A plastic panel lies behind a window in a vehicle's steel skin. This part clamps it there and passes blows on its push buttons into the skin.

It spans two M4 weld studs, 108 mm apart, one above and one below the window. Each stud stands 12 mm off the skin; the panel takes up 2.7 of that, and a lock nut 5 mm high must grip fully. Between the shapes moulded into the panel there is a flat lane 16 mm wide, centred on the studs. The panel is 118 high and has a notch 12 wide round each stud.

A hard blow of 400 N on a button is shared by two of these, spread along their length. They stand 170 mm apart and some buttons lie about 40 off the middle, so the nearer strap takes up to 300 N. Dry, indoors. Eight per vehicle make 960 a year, and they must come off with a spanner.

A flat bar with two holes is enough, and a laser cuts it from sheet with no tool to pay for. I chose S355, 3 mm thick, because soft DC01 is too weak, as the sum for the thickness shows.

- **Width:** 12, which leaves 2 mm on both sides of the lane.
- **Length:** 117, almost the panel's full height. Holes of 4.5 stand 108 apart, which leaves 2.25 of steel past each. The ends lie over the panel's notches, so the strap touches the laps above and below the window only in slivers beside them.
- **Thickness:** the nearer strap takes 300 N over the span. Counted as hinged at the studs, it bends to 300 × 108 / 8 / 18 = 225 MPa. S355 yields from 355, so the strap springs back. Soft DC01 may yield from 140, and the hardest blow could leave it plainly bent. At 2 mm the same blow would give 506, too much for S355 too.
- **Stack:** 2.7 + 3 + 5 = 10.7, so the 12 mm stud shows about one millimetre beyond the nut.

Corners are rounded to 3. The straps are small enough to tumble, which takes off the burr that would scratch the panel, and are then zinc-plated.

The model, in OpenSCAD:

```openscad
// Panel strap. Behind the panel from stud to stud: blows on the panel pass through it into the skin.

$fn = 96;

PANEL_STUD_SPAN = 108;
STRAP = [12, 117, 3];  // of S355: a hard blow bends it to 225 MPa, too much for soft DC01
CLEAR = 4.5;  // M4
CORNER = 3;

wide = STRAP[0];
length = STRAP[1];
t = STRAP[2];

module discs(points, d) {
    for (p = points)
        translate(p)
            circle(d = d);
}

linear_extrude(height = t)
    difference() {
        offset(r = CORNER)
            square([wide - 2 * CORNER, length - 2 * CORNER], center = true);
        discs([[0, -PANEL_STUD_SPAN / 2], [0, PANEL_STUD_SPAN / 2]], CLEAR);
    }
```
